Around the locking balls of a tool changer, a guard is needed against side knocks and dirt; the tool's ring, up to 50 mm across, must still enter between guard and balls. It stands on a 60.4 mm aluminium boss whose middle, 48 mm across, rises 1 mm and can centre it; four M2 threads lie in the boss on a 56.8 circle. Measured from the boss's outer shoulder, the ball carrier inside has a 36.5 mm collar up to 2.1 mm and a nose at 28.7 mm. The balls reach 36.6 mm across, and the guard has to pass over them in assembly. It sees oil mist and stray knocks but no working load. Build rate: 400 a year.

With a ring of 50 mm inside and M2 screw heads that leave 53 mm between them outside, the wall has to be thin yet stand a knock. Steel does that at 1.1 mm: 50.5 inside, 52.7 outside. I turn it from 42CrMo4 hollow bar as sold, which saves boring out a solid, then drill and blacken it.

It is 27.7 high, 1 mm short of the carrier's nose. A recess of 48.15 mm centres it on the raised middle of the boss, so the four screws only hold it down, through a 1 mm flange. The 36.8 hole in its floor clears the balls by 0.1 a side. The floor ends at 2.1 mm, flush with the collar, and a 3 mm radius joins it to the wall.

CAD program (CadQuery, mm):

```python
"""Sleeve."""

import math
import cadquery as cq


def polar(diameter, angle):
    return diameter / 2 * math.cos(math.radians(angle)), diameter / 2 * math.sin(math.radians(angle))


EDGE = 0.3  # broken edges
BOSS_D = 60.4
BOSS_Z = -21.5
CROWN_D, CROWN_H = 48, 1  # the boss's middle rises under the sleeve
CROWN_Z = BOSS_Z + CROWN_H
BALL_D = 8
BALL_CIRCLE = 28
CAGE_COLLAR_D, CAGE_COLLAR_Z = BALL_CIRCLE + BALL_D + 0.5, CROWN_Z + 1.1  # fills the sleeve's hole, flush with its floor
SLEEVE_D, SLEEVE_BORE, SLEEVE_LIP_Z = 52.7, 50.5, 6.2
SLEEVE_L = SLEEVE_LIP_Z - BOSS_Z
SLEEVE_FLANGE_T = 1
SLEEVE_RECESS_D, SLEEVE_RECESS_H = CROWN_D + 0.15, CROWN_H + 0.1  # centres it on the boss
SLEEVE_FLOOR_H, SLEEVE_BLEND = CAGE_COLLAR_Z - BOSS_Z, 3
SLEEVE_HOLE_D = CAGE_COLLAR_D + 0.3  # passes over the balls
SLEEVE_EDGE = 0.15
SLEEVE_CIRCLE, SLEEVE_ANGLES = 56.8, range(0, 360, 90)
SLEEVE_CLEAR_D = 2.2
SLEEVE_LINE = [
    (SLEEVE_D - 2 * SLEEVE_EDGE, SLEEVE_L), (SLEEVE_D, SLEEVE_L - SLEEVE_EDGE), (SLEEVE_D, SLEEVE_FLANGE_T), (BOSS_D, SLEEVE_FLANGE_T), (BOSS_D, 0)]
SLEEVE_BORE_LINE = [
    (SLEEVE_BORE + 2 * SLEEVE_EDGE, SLEEVE_L), (SLEEVE_BORE, SLEEVE_L - SLEEVE_EDGE), (SLEEVE_BORE, SLEEVE_FLOOR_H), (SLEEVE_HOLE_D, SLEEVE_FLOOR_H),
    (SLEEVE_HOLE_D, SLEEVE_RECESS_H + EDGE), (SLEEVE_HOLE_D + 2 * EDGE, SLEEVE_RECESS_H), (SLEEVE_RECESS_D, SLEEVE_RECESS_H),
    (SLEEVE_RECESS_D, EDGE), (SLEEVE_RECESS_D + 2 * EDGE, 0)]


def half_section(outline):
    """The half section of a turned piece."""
    return cq.Workplane("XZ").polyline([(d / 2, z) for d, z in outline]).close()


def circles(body, corners):
    """The edges that these corners of a turned outline make."""
    return body.edges("%CIRCLE").filter(
        lambda edge: any(math.dist((2 * edge.radius(), edge.Center().z), corner) < 0.01 for corner in corners))


def around(diameter, angles):
    """Places on a circle."""
    return [polar(diameter, angle) for angle in angles]


sleeve = half_section(SLEEVE_LINE + SLEEVE_BORE_LINE[::-1]).revolve(360, (0, 0, 0), (0, 1, 0))
sleeve = circles(sleeve, [(SLEEVE_BORE, SLEEVE_FLOOR_H)]).fillet(SLEEVE_BLEND)
sleeve = sleeve.cut(
    cq.Workplane("XY")
    .pushPoints(around(SLEEVE_CIRCLE, SLEEVE_ANGLES))
    .circle(SLEEVE_CLEAR_D / 2)
    .extrude(SLEEVE_FLANGE_T)
)

result = sleeve
```
